Please design the base that carries the sensor tube of a nitrogen flow controller and joins it gas-tight to the meter block. The steel tube is 0.7 mm outside with a 0.1 wall, bent to a U with legs 28 apart.

Datum: centre of the block's top face, y along the flow, sizes in mm.

- Block: ports at y ±14; M3 threads at x ±5.75, y ±14; 2.5 dowels at y ±7, standing 2.5 proud.
- Seal, 0.8 nickel: a 2.5×6.5 ring at each port, pinched to 0.64 against a groove edge 4.2 across. A 2.4 wide bar joins the rings, with 5 wide eyes round the dowels.
- Sensor housing: stands on two spacers at x ±4.75, y 0. Its M2 screws reach down to z 1.
- Board rail: starts at x 8.9.

Pressure is 34.5 bar; helium leakage at most 1 × 10⁻⁹ mbar·l/s. No adhesive may touch the gas. Fitters replace the sensor from above. Quantity: 3,000 a year.

The tube must be joined without adhesive, so the base is 316L, milled from bar, and the tube is laser welded in from the gas side. Its wall is only 0.1, and a solid plate would draw the heat away from it. Each 0.75 hole therefore ends in a thin lip, 1.2 outside and 0.3 high, that melts together with the tube.

Each port has a recess 6.8 across and 0.64 deep, with a deeper groove from 4.8 outward. With the block's 4.2 edge this leaves a band 0.3 wide that pinches the ring. The seal's bar and eyes lie in a channel 0.94 deep, so they take none of the load. A pair of M3 screws stands astride each port, next to the ring they squeeze.

The plate is 17.5 wide. That holds the 5.5 screw heads and clears the rail by 0.15. At 6 thick it gives the M2 screws 5 of thread. Reamed 2.53 holes slide over the dowels and keep the pinching edges in line.

The part in FreeCAD (millimetres):

```python
"""Sensor base."""

import FreeCAD as App
import Part
from FreeCAD import Vector
from math import radians, tan

M3_CLEAR = 3.4
DOWEL_PILOT = 2.35
FREE = (2.53, 3)
BASE_DOWEL_PITCH = 14
PORT_RING = (2.5, 6.5)
SEAL_GAP = 0.64
SEAL_PLAY = 0.3
GROOVE_W, GROOVE_H, LAND, CHANNEL, CHANNEL_L, EYE = 1, 0.3, 0.3, 3, 23, (2.65, 5)
MOAT = SEAL_GAP + GROOVE_H  # the seal's bar and eyes are as thick as its rings, so their channel is this deep
SPAN = 28
BASE_W, BASE_L, BASE_T, BASE_R, BASE_PITCH = 17.5, 36, 6, 2, 11.5
CAPILLARY_HOLE = 0.75
WELD_LIP = 1.2
HALF_PITCH = 9.5


def spin(y, *profile):
    """Revolves (radius, z) points about the vertical axis through (0, y)."""
    points = [Vector(0, y - r, z) for r, z in profile]
    face = Part.Face(Part.makePolygon(points + points[:1]))
    return face.revolve(Vector(0, y, 0), Vector(0, 0, 1), 360)


def reamed_eye(y, d, depth):
    """A reamed blind hole up from z = 0, with the drill's point, in the eye of the channel."""
    eye_r = (EYE[1] + SEAL_PLAY) / 2
    pilot_r = DOWEL_PILOT / 2
    drilled = depth + 0.5
    return spin(
        y,
        (0, 0),
        (eye_r, 0),
        (eye_r, MOAT),
        (d / 2, MOAT),
        (d / 2, depth),
        (pilot_r, depth),
        (pilot_r, drilled),
        (0, drilled + pilot_r * tan(radians(20))),
    )


def port(y, seal):
    """A recess for a seal, with a groove outside the land and a moat about the weld lip."""
    recess_r = (seal[1] + SEAL_PLAY) / 2
    groove_r = (sum(seal) / 2 + LAND) / 2
    lip_r = WELD_LIP / 2
    return spin(
        y,
        (0, 0),
        (recess_r, 0),
        (recess_r, MOAT),
        (groove_r, MOAT),
        (groove_r, SEAL_GAP),
        (lip_r + GROOVE_W, SEAL_GAP),
        (lip_r + GROOVE_W, MOAT),
        (lip_r, MOAT),
        (lip_r, SEAL_GAP),
        (0, SEAL_GAP),
    )


def slot(length, width, height):
    """A slot along y, up from z = 0."""
    r, y = width / 2, (length - width) / 2
    wire = Part.Wire([
        Part.LineSegment(Vector(r, -y, 0), Vector(r, y, 0)).toShape(),
        Part.Arc(Vector(r, y, 0), Vector(0, y + r, 0), Vector(-r, y, 0)).toShape(),
        Part.LineSegment(Vector(-r, y, 0), Vector(-r, -y, 0)).toShape(),
        Part.Arc(Vector(-r, -y, 0), Vector(0, -y - r, 0), Vector(r, -y, 0)).toShape(),
    ])
    return Part.Face(wire).extrude(Vector(0, 0, height))


def grid(dx, dy):
    """The corners of a rectangle about the origin; two points if one side is 0."""
    return list(dict.fromkeys((i * dx / 2, j * dy / 2) for i, j in ((-1, -1), (1, -1), (1, 1), (-1, 1))))


base = Part.makeBox(BASE_W, BASE_L, BASE_T, Vector(-BASE_W / 2, -BASE_L / 2, 0))
base = base.makeFillet(BASE_R, [e for e in base.Edges if e.BoundBox.ZLength > BASE_T / 2])

cuts = []
for d, places in ((M3_CLEAR, grid(BASE_PITCH, SPAN)), (2, grid(HALF_PITCH, 0)), (CAPILLARY_HOLE, grid(0, SPAN))):
    for x, y in places:
        cuts.append(Part.makeCylinder(d / 2, BASE_T, Vector(x, y, 0)))

cuts.append(slot(CHANNEL_L, CHANNEL, MOAT))
for feature in (port(SPAN / 2, PORT_RING), reamed_eye(BASE_DOWEL_PITCH / 2, *FREE)):
    cuts.append(feature)
    cuts.append(feature.rotated(Vector(0, 0, 0), Vector(0, 0, 1), 180))

result = base.cut(cuts).removeSplitter()
Part.show(result)
```
